This panel carries one player's controls on a game table and must lift out without tools. Measure from the middle of its front edge, edging included: x back along the slope, y to the player's right. It slopes up 7° toward the cabinet.

The box's cheeks stand at y = ±157, with edging 0.5 mm proud of their inner faces, and the cabinet is 194 mm back. The panel rests on an 18 mm wide ledge along each cheek. M6 thumb screws enter through the cheeks at x = 96, 9 mm below the upper face, reaching 32 mm past them. A cut-out in the table top shows the controls as far as 155 mm back, measured level.

Fit four action and two start buttons: 27.6 mm thread, 33 mm rim, nut 35 mm over corners. Fit one stick: a 21 mm boss rises into the panel, and its plate below is 96 x 72 mm with screws at 85 x 40. The front edge takes edging with a 2 mm head and a 1.6 x 9 mm spine.

Up to 800 N may press on it. 400 a year.

I use 18 mm MDF, routed from below and painted. It is 312.5 mm wide, which leaves 0.75 mm to each cheek, and ends at x = 191, clear of the cabinet even at its lower back edge.

The stick is on the left at (90, -73), in a 28 mm hole that clears its boss. The action buttons follow a shallow arc to the right, at least 38 mm apart, so their nuts clear each other by 3 mm. The start buttons sit behind at x = 141. Their rims reach 157.5 mm along the slope, or 156 mm level. That puts 1 mm under the cut-out's edge, which a player looking in from the front still sees.

With 800 N over the 278 mm between the ledges, the section through two button holes sees about 7.5 MPa, against 20 or more for MDF.

The thumb screws run into 10 mm cross dowels, since thread cut in MDF would wear out with repeated service. Their edge holes stop at 34 mm, which leaves 5 mm of wood before the last action button.

The model, in CadQuery:

```python
"""Deck, drawn upside down: z = 0 is the upper face, and z = 18 the underside."""

import cadquery as cq

T = 18
TRIM_T = 2
GROOVE_W, GROOVE_DEEP = 1.6, 10  # for 3/4 inch T-moulding
PILOT_D = 2.5
PILOT_DEEP = 15
BOLT_HOLE = 6.5  # M6 thumb screws
DOWEL_D, DOWEL_L, DOWEL_BACK = 10, 14, 25  # M6 cross dowels
POD_Y = 175
POD_IN = POD_Y - T
DECK_L = 191
DECK_PLAY = 0.75  # to each cheek: the deck lifts out past the cheeks' trim
DECK_BOLT = 96
DECK_BOLT_DEEP = 34  # stops short of the nearest button's hole
BUTTON_HOLE = 28
FIRE_BUTTONS = [(71, -6), (90, 27), (99, 65), (92, 103)]
START_BUTTONS = [(141, -16), (141, 23)]
STICK_AT = (90, -73)
BASE_SCREWS = (85, 40)

DECK_Y = POD_IN - DECK_PLAY
DOWEL_Y = DECK_Y - DOWEL_BACK

groove = cq.Workplane("XY", origin=(TRIM_T, 0, T / 2)).box(
    GROOVE_DEEP, 2 * DECK_Y, GROOVE_W, centered=(False, True, True)
)
bolt_hole = (
    cq.Workplane("XZ", origin=(DECK_BOLT, DECK_Y, T / 2))
    .circle(BOLT_HOLE / 2)
    .extrude(DECK_BOLT_DEEP)
)

deck = (
    cq.Workplane("XY", origin=(TRIM_T, 0, 0))
    .box(DECK_L - TRIM_T, 2 * DECK_Y, T, centered=(False, True, False))
    .cut(groove)
    .faces(">Z")
    .workplane(origin=(*STICK_AT, T))
    .rarray(*BASE_SCREWS, 2, 2)
    .hole(PILOT_D, PILOT_DEEP)
    .faces(">Z")
    .workplane(origin=(0, 0, T))
    .pushPoints([(DECK_BOLT, -DOWEL_Y), (DECK_BOLT, DOWEL_Y)])
    .hole(DOWEL_D, DOWEL_L)
    .faces(">Z")
    .workplane(origin=(0, 0, T))
    .pushPoints([STICK_AT] + FIRE_BUTTONS + START_BUTTONS)
    .hole(BUTTON_HOLE)
    .cut(bolt_hole)
    .cut(bolt_hole.mirror("XZ"))
)

result = deck
```
